Long aluminium housings on a robot's gripper cover valves and wiring, and their open ends need closing. Each end is 128 mm wide and 50 mm high, with a solid rib 12 mm wide in the middle. M4 threads lie 58 mm to each side at 6 mm height and 38 mm to each side at 44 mm; the upper ones sit in bosses that reach down to 39.5 mm. The outer walls are 3 mm thick, and the two top corners have 2 mm chamfers. To let go of a carton, a valve inside draws air through a 6 mm bore into the suction cups, and that air must come in through the ends and over the gripper's carrier bar, where each side wall has an opening of 102 × 16 mm that cables share. Every gram counts at the arm's tip. 360 a year.

The cap only closes and vents, so a flat 2 mm plate is enough. I take 6061-T6, laser-cut and anodised to go with the housing. At 360 a year a laser needs no tool, and the vents cost only cutting time.

Two slots, 33 × 7 mm, lie at 32 mm height, one on each side. They start 13.5 mm from the middle, clear of the rib, and end below the bosses, so both open fully into the housing. Together they give about 440 mm² against the 28 mm² of the valve's bore, so the release of a carton isn't slowed even if cables crowd the openings over the carrier bar. Four 4.2 mm holes near the middle add a little more.

The screw holes are 4.5 mm. The outline is as wide and as high as the housing, with notches 5 mm deep in its sides and 4 mm deep in its top. They reach past the 3 mm walls and leave gaps of 2 and 1 mm, which let in nothing that the 7 mm slots keep out. The top corners have the same 2 mm chamfer as the housing: square ones would stand 1.4 mm out past it, where they can scratch a hand.

The model, in OpenSCAD:

```openscad
// End cap.

$fn = 96;

CLEAR_4 = 4.5;  // clearance hole for M4

HOUSING = [128, 294, 50];
END_T = 2;
END_SCREWS_4 = [[-58, 6], [58, 6], [-38, 44], [38, 44]];

half = HOUSING[0] / 2;
high = HOUSING[2];
notch_r = 1;
side = [
    [half, 0], [half, 24], [half - 5, 28], [half - 5, 40], [half, 43],
    [half, high - 2], [half - 2, high],  // chamfered like the housing
    [half - 8, high], [half - 11, high - 4], [half - 16, high - 4], [half - 19, high]
];

module slot(a, b, width) {
    hull()
        for (p = [a, b])
            translate(p) circle(d = width);
}

module rounds(points, d) {
    for (p = points)
        translate(p) circle(d = d);
}

module outline() {
    // rounds only the inner corners of the notches
    offset(r = -notch_r) offset(delta = notch_r)
        polygon(concat(
            side,
            [for (i = [len(side) - 1 : -1 : 0]) [-side[i][0], side[i][1]]]
        ));
}

module cap() {
    translate([0, END_T, 0])
        rotate([90, 0, 0])
            linear_extrude(height = END_T)
                difference() {
                    outline();
                    for (way = [1, -1])
                        slot([way * 17, 32], [way * 43, 32], 7);  // vents
                    rounds([for (u = [-10, 10], v = [-8, 8]) [u, 31 + v]], 4.2);
                    rounds(END_SCREWS_4, CLEAR_4);
                }
}

cap();
```
